Each foot of our robot's track stands under the end of a flat cross tie, outboard of a sill tube. Design the stiffener between tie and sill; two go at each foot.

Take as datum the corner where the sill's outer face meets the tie's top. The tie is 20 mm thick and 175 mm wide there, and runs 130 mm outward. The sill is 50 mm high, with 3 mm walls and corners rounded to 6 mm. The foot's screw is 75 mm out, on the tie's middle line. Holes for the floor anchors' sockets reach 65 mm to either side of that line and must stay open.

With the robot's arm fully out, one foot pushes up with 21 kN. A seam runs along the datum corner before this piece goes in. Build 480 a year.

The foot bends the tie about the sill's face: 21 kN x 75 mm = 1.6 kN m. The bare tie would see about 135 MPa there. Two upright plates of 8 mm, as high as the sill, meet it on the 38 mm of flat between its rounded corners. Against a rigid sill they would bring the tie down to about 29 MPa, with some 93 MPa at the top of that flat. But each plate would then press on the sill with 57 MPa x 304 mm2 = 17 kN, which is about all that its 3 mm wall can bear, and the wall flexes before that. So the tie sees more than 29 MPa, though no more than the bare tie's 135 MPa, where S235 yields at 235 MPa. The sill's wall is the weak spot: a strain gauge beside the seam on the first track, with the arm fully out, must show that it stays below yield. If it doesn't, the sill needs a thicker wall.

Laser-cut S235 plate suits this: a flat outline, no folds or holes, welded to tie and sill.

- It is 50 mm high at the sill, level with the tube's top, though its seam there ends at 44 mm, where the tube's corner curves away. It is 120 mm long, which passes the foot's screw and stops 10 mm short of the tie's end.
- The outline slopes down, as the moment falls towards the foot.
- The toe is 8 mm high and not a point, so the weld has metal to end on.
- A 6 mm corner cut clears the seam already there.
- At 8 mm thick it fits between the anchor holes and the tie's edge.

The part in CadQuery (millimetres):

```python
"""Foot gusset."""

import cadquery as cq

SILL_HEIGHT = 50
GUSSET_T = 8
GUSSET_LENGTH = 120

toe, relief = 8, 6

result = (
    cq.Workplane("XZ")
    .polyline(
        [
            (relief, 0),
            (GUSSET_LENGTH, 0),
            (GUSSET_LENGTH, toe),
            (2 * toe, SILL_HEIGHT),
            (0, SILL_HEIGHT),
            (0, relief),
        ]
    )
    .close()
    .extrude(GUSSET_T / 2, both=True)
)
```
